A floor-cleaning robot lifts its squeegee on two upright steel posts of 12 mm diameter, and this part guides one post where it passes the chassis. The chassis is a 3 mm steel plate whose top face lies 179 mm above the floor, with a 13 mm hole for the post and, on a 23 mm square round it, four M4 nuts pressed in from below. A bought polymer sleeve, 12 × 14 mm and 15 long, bears on the post at each end of the guide. The post slides 35 mm up and 5 mm down, and its top stands 267 mm above the floor in the working position. When the robot reverses into a step with one end of the squeegee, one post takes up to 342 N fore and aft, 38 mm above the floor, or 33 mm when it has sunk. The place is damp and gets no oil. We need 4,000 a year.

The knock acts far below the chassis, so the distance between the two sleeves sets their load. I make the guide 80 mm long and stand it on the plate. The sleeves' middles are then 65 mm apart. With the post sunk, the lever to the lower sleeve is 153 mm. The upper sleeve takes 342 × 153 / 65 = 805 N and the lower one 1,147 N, which on 12 × 15 mm is 6.4 MPa. The polymer bears many times that.

At 80 mm the guide ends 259 mm above the floor, so the post still fills the upper sleeve when it sinks.

It is turned from aluminium bar and anodised against the damp. One 14 mm bore, reamed right through, keeps both sleeves in line. The barrel is 22 mm across. The flange, 43 mm wide and 6 thick, takes four M4 screws on a 23 mm square, whose heads clear the barrel.

CAD program (CadQuery, mm):

```python
"""Guide bush. It stands upright: z = 0 is the flange's underside, on the chassis plate, 179 mm above the floor."""

import cadquery as cq

SIDES = (1, -1)  # right, left

GUIDE_BOLT = 11.5
GUIDE_BOLTS = [(side * GUIDE_BOLT, y) for y in (GUIDE_BOLT, -GUIDE_BOLT) for side in SIDES]

GUIDE_LENGTH, GUIDE_FLANGE, LINER = 80, 6, (14, 15)  # a plain liner in each end: its outside diameter and length
GUIDE_PROFILE = ((43, 0), (43, GUIDE_FLANGE), (22, GUIDE_FLANGE), (22, GUIDE_LENGTH - 0.5), (21, GUIDE_LENGTH))

profile = ((LINER[0], 0), *GUIDE_PROFILE, (LINER[0], GUIDE_LENGTH))
bolt_holes = cq.Workplane("XY").pushPoints(GUIDE_BOLTS).circle(4.5 / 2).extrude(GUIDE_LENGTH)

bush = (
    cq.Workplane("XZ")
    .polyline([(d / 2, z) for d, z in profile])
    .close()
    .revolve(360, (0, 0), (0, 1))
    .cut(bolt_holes)
)

result = bush
```
